Where a robot's upper arm meets its elbow joint, twelve countersunk M5 screws sit round a collar. They need a cover that keeps dust out of the heads and spares people the bare metal, and a fitter must get it off and on again without tools.

The collar is 148 mm across and 18 wide, between a rim of 152 on one side and the tube's end, 151 across, on the other. The screw heads lie 0.4 below its surface. The cover may stand 2 mm proud of the rims. It waits on the tube while the screws are driven. Oil is rare, but the arm is wiped down and lives for years under hall lighting. Quantity: 200 a year.

An endless rubber ring holds by its own stretch and needs no clasp. EPDM stands light and wiping well. The ring is cut from extruded tube, which needs one simple die and no mould.

Free, it measures 146 inside and 152 outside, and is 18 wide to fill the collar from shoulder to shoulder. On the 148 collar it is stretched by 1.4%. That is a light grip, but the two shoulders keep it from wandering, so more would only make it harder to fit. To pass the 151 tube end it must stretch by 3.4%, which a hand can do.

The 3 mm wall bridges the screw heads without sinking in. Once fitted, the ring stands about 1 mm proud of the 152 rim, within the 2 allowed, and so also takes light knocks before the metal does.

CAD program (build123d, mm):

```python
"""Upper arm band."""

import math
from types import SimpleNamespace as Sizes
from build123d import *

WRIST_OFFSET = 188.5
HEXAGON = {m: Sizes(across=a, high=h, washer=w, washer_t=t) for m, a, h, w, t in ((4, 7, 2.8, 9, 0.8), (5, 8, 3.5, 10, 1), (6, 10, 4, 12, 1.6))}  # DIN 6900 bolts with a captive washer
STRETCH = 0.02
RUBBER = 2
BOARD = 1.6
COLLAR = 2
END_PLAY = 2
BEARING_WIDTH = 7
ENCODER_RING = 3
AIR_GAP = 0.5


def joint_size(**given):
    """One size of joint. z runs from the output flange's outer face to the cap, x toward the side port."""
    s = Sizes(**given)
    s.r, s.top = s.d / 2, s.front + s.rear
    s.seam = s.top - s.cap
    s.output = s.ring + s.hub  # the gear's output face
    s.gear_seat = s.output + s.gear_rise
    s.seat = s.gear_seat + s.carrier_flange  # the housing's mounting ring
    s.ring_end = s.seat + s.ring_t
    s.gear_end = s.gear_seat + s.gear_depth
    s.input = s.gear_end + s.input_out
    s.rotor = s.input + COLLAR
    s.stack = s.rotor + 2
    s.hub_end = s.rotor + s.stack_l + 4
    s.end_wall = s.hub_end + s.winding + 1
    s.carrier_end = s.end_wall + s.end_t
    s.bearing = s.carrier_end - END_PLAY - BEARING_WIDTH
    s.flats_start = s.carrier_end + s.brake_h / 2 + 1
    s.reader = s.carrier_end + s.ear + s.pillar
    s.shaft_end = s.reader - AIR_GAP
    s.motor_ring = s.shaft_end - ENCODER_RING
    s.steady_seat = s.shaft_end - s.steady_w  # the cable tube's bearing, in the end of the motor shaft
    s.output_ring = s.reader + BOARD + AIR_GAP
    s.output_ring_bore = s.steady_d - 0.5
    s.tube_end = s.output_ring + ENCODER_RING
    s.sink = s.reader + 6
    s.bolts = [(k + 0.5) * 360 / s.n for k in range(s.n)]
    s.lock_at = s.bolts[s.lock_bolt] + 0.7 * 360 / s.n  # the lock pin, between a keyhole and the next bolt
    s.lock_out = s.lock_long - s.ring
    s.groove = s.lock_out + 0.5
    s.key_depth = s.key_screw - s.ring - HEXAGON[s.m].washer_t
    return s


ARM_WIRES, WRIST_WIRES = Sizes(cores=4, power=2.9, signal=2.8, r=3.1), Sizes(cores=6, power=1.8, signal=2.2, r=2.25)
LARGE = joint_size(  # J1 and J2
    name="Large", d=188, front=129.5, rear=126, port=104, wall=5, ring=9, band=15, gap=8.5, blend=12, port_t=17, pilot=140,
    n=12, m=6, pcd=158, key_screw=22, twist=10, lock=8, lock_long=16, lock_bolt=4, lock_m=5, lock_screw=20,
    cap=22, slant=4, cap_edge=8, cap_rim=17, cap_pcd=172, cap_m=4, cap_pocket=8, boss=7, boss_deep=16,
    gear=40, ratio=160, rated=586, peak=841, gear_od=170, gear_flange=14, gear_body=140, gear_rise=30, gear_depth=40, gear_bore=46, gear_screw=35,
    out_d=118, out_pcd=100, out_m=8, out_screw=30, out_pilot=60, hub=7, v_ring=("V-120L", 6, 6.5), input_d=72, input_out=8, input_pcd=62, input_m=5, input_screw=65,
    carrier_flange=8, carrier_d=146, ring_t=16, motor_d=138, end_t=12, lead_r=56, lead_d=9.5, core=4.3, loop=43, loop_depth=17,
    stator_d=130, stack_l=50, winding=6.5, air_d=98, rotor_bore=72, slots=24, motor="6.5 N m, 13 N m peak, 3200 rpm, 1500 W", amps=(28, 40),
    bearing_d=50, bearing_od=65, shaft_bore=42, flats=47, ring_bore=46, tube_d=34, tube_bore=22, tube_seat=33, steady_d=30, steady_w=7,
    brake=9, brake_d=88, brake_h=27, ear=3, pillar_m=4, pillar_pcd=98, pillar=30, post_d=20, post_pcd=118, posts=(135, 225), encoder_d=64, wires=ARM_WIRES, port_wires=ARM_WIRES,
    grams=Sizes(case=5200, output=1540, input=660, stator=1900, rotor=1350, brake=620, disc=90, bearing=26, steady=13, reader=25, ring=40))
MEDIUM = joint_size(  # J3
    name="Medium", d=152, front=105, rear=102, port=84, wall=4.5, ring=8, band=12, gap=6.5, blend=10, port_t=14, pilot=116,
    n=12, m=5, pcd=132, key_screw=18, twist=10, lock=6, lock_long=14, lock_bolt=4, lock_m=4, lock_screw=16,
    cap=22, slant=4, cap_edge=7, cap_rim=15, cap_pcd=136, cap_m=4, cap_pocket=8, boss=7, boss_deep=16,
    gear=32, ratio=160, rated=281, peak=484, gear_od=142, gear_flange=11, gear_body=115, gear_rise=25, gear_depth=32, gear_bore=36, gear_screw=25,
    out_d=97, out_pcd=82, out_m=6, out_screw=25, out_pilot=49, hub=8, v_ring=("V-95A", 6.8, 6), input_d=60, input_out=7, input_pcd=52, input_m=4, input_screw=45,
    carrier_flange=6, carrier_d=121, ring_t=12, motor_d=108, end_t=12, lead_r=44, lead_d=7.5, core=3.4, loop=36, loop_depth=17,
    stator_d=100, stack_l=30, winding=6, air_d=75, rotor_bore=62, slots=24, motor="2.7 N m, 6.5 N m peak, 3200 rpm, 750 W", amps=(14, 23),
    bearing_d=40, bearing_od=52, shaft_bore=32, flats=37, ring_bore=36, tube_d=28, tube_bore=22, tube_seat=27, steady_d=25, steady_w=4,
    brake=4, brake_d=78, brake_h=27, ear=3, pillar_m=4, pillar_pcd=98, pillar=30, post_d=14, post_pcd=94, posts=(110, 225), encoder_d=54, wires=WRIST_WIRES, port_wires=ARM_WIRES,
    grams=Sizes(case=2950, output=870, input=370, stator=760, rotor=310, brake=450, disc=60, bearing=16, steady=3.5, reader=25, ring=30))
SMALL = joint_size(  # J4, J5 and J6
    name="Small", d=100, front=83.5, rear=70, port=55, wall=4, ring=7, band=9, gap=5.5, blend=7, port_t=12, pilot=70,
    n=8, m=4, pcd=82, key_screw=16, twist=15, lock=5, lock_long=12, lock_bolt=0, lock_m=4, lock_screw=12,
    cap=26, slant=10, cap_edge=5, cap_rim=11, cap_pcd=87, cap_m=3, cap_pocket=6.4, boss=5, boss_deep=11,
    gear=20, ratio=100, rated=64, peak=107, gear_od=90, gear_flange=8, gear_body=70, gear_rise=19, gear_depth=25, gear_bore=21, gear_screw=20,
    out_d=58, out_pcd=47, out_m=5, out_screw=20, out_pilot=31, hub=6, v_ring=("V-60A", 5.5, 5), input_d=40, input_out=5, input_pcd=33, input_m=3, input_screw=30,
    carrier_flange=4, carrier_d=75, ring_t=10, motor_d=74, end_t=11, lead_r=30, lead_d=5, core=1.8, loop=22, loop_depth=11,
    stator_d=70, stack_l=18, winding=5, air_d=51, rotor_bore=40, slots=18, motor="0.9 N m, 2.4 N m peak, 3700 rpm, 300 W", amps=(6, 10),
    bearing_d=25, bearing_od=37, shaft_bore=18, flats=22.6, ring_bore=22, tube_d=14, tube_bore=10, tube_seat=13, steady_d=12, steady_w=4,
    brake=1.2, brake_d=52, brake_h=16, ear=2, pillar_m=3, pillar_pcd=66, pillar=18, post_d=10, post_pcd=64, posts=(142, 225), encoder_d=36, wires=WRIST_WIRES, port_wires=WRIST_WIRES,
    grams=Sizes(case=980, output=260, input=140, stator=270, rotor=110, brake=150, disc=25, bearing=11, steady=1.5, reader=12, ring=12))
ELBOW = Sizes(d=120, port=87, port_t=14, pilot=84, n=8, m=5, pcd=100, bolts=[22.5 + 45 * k for k in range(8)], wall=5)
ELBOW.drop = LARGE.port + LARGE.front - MEDIUM.front - (WRIST_OFFSET - SMALL.front - SMALL.port)
SHOULDER_RING = Sizes(name="Shoulder", port=LARGE, ring=10, band=20, floor=7, bore=162, screw=16, m=6, cross=20)
UPPER_RING = Sizes(name="Upper arm", port=MEDIUM, ring=10, band=18, floor=8, bore=134, screw=16, m=5, cross=16)
ELBOW_RING = Sizes(name="Elbow", port=ELBOW, ring=8, band=17, floor=6, bore=103, screw=14, m=5, cross=14)
WRIST_RING = Sizes(name="Wrist", port=SMALL, ring=7, band=12, floor=5, bore=84, screw=12, m=3, cross=12)
for c in (SHOULDER_RING, UPPER_RING, ELBOW_RING, WRIST_RING):
    c.high, c.r = c.ring + c.band, c.port.d / 2 - RUBBER
    c.tip = c.floor + c.port.m + 0.5  # the tube's spigot stops clear of the screw heads
    c.cross_z = (c.tip + c.high) / 2 - 0.5
    c.sink = 0.4


def outline(rows):
    """The corners of a turned section. A row is (r, z), (r, z, chamfer), or (r, z, "arc") for a point on an arc between its neighbours."""
    points = []
    for before, row, after in zip([rows[-1], *rows], rows, [*rows[1:], rows[0]]):
        if len(row) == 3 and row[2] != "arc":
            for other in (before, after):
                share = row[2] / math.dist(row[:2], other[:2])
                points.append((row[0] + (other[0] - row[0]) * share, row[1] + (other[1] - row[1]) * share))
        elif not points or row != points[-1]:
            points.append(row)
    return points


def section(rows):
    """A turned section as a face on the XZ plane."""
    points = outline(rows)
    spots, edges = [Vector(p[0], 0, p[1]) for p in points + points[:1]], []
    for k, p in enumerate(points):
        if len(p) == 3:
            edges[-1] = Edge.make_three_point_arc(*spots[k - 1:k + 2])
        else:
            edges.append(Edge.make_line(spots[k], spots[k + 1]))
    return Face(Wire(edges))


def ring_rows(bore, d, z0, z1, edge=0):
    rows = [(bore / 2, z0), (d / 2, z0), (d / 2, z1), (bore / 2, z1)]
    return [(*p, edge) if edge and p[0] else p for p in rows]


def make_ring(bore, d, high, edge=0):
    with BuildPart() as ring:
        revolve(section(ring_rows(bore, d, 0, high, edge)), Axis.Z)
    return ring.part


def free_bore(seat):
    """The large bands need less stretch: they lie shut in between two shoulders."""
    return round(seat - min(seat * STRETCH, RUBBER), 1)


c = UPPER_RING

result = make_ring(free_bore(2 * c.r), c.port.d, c.band)
```
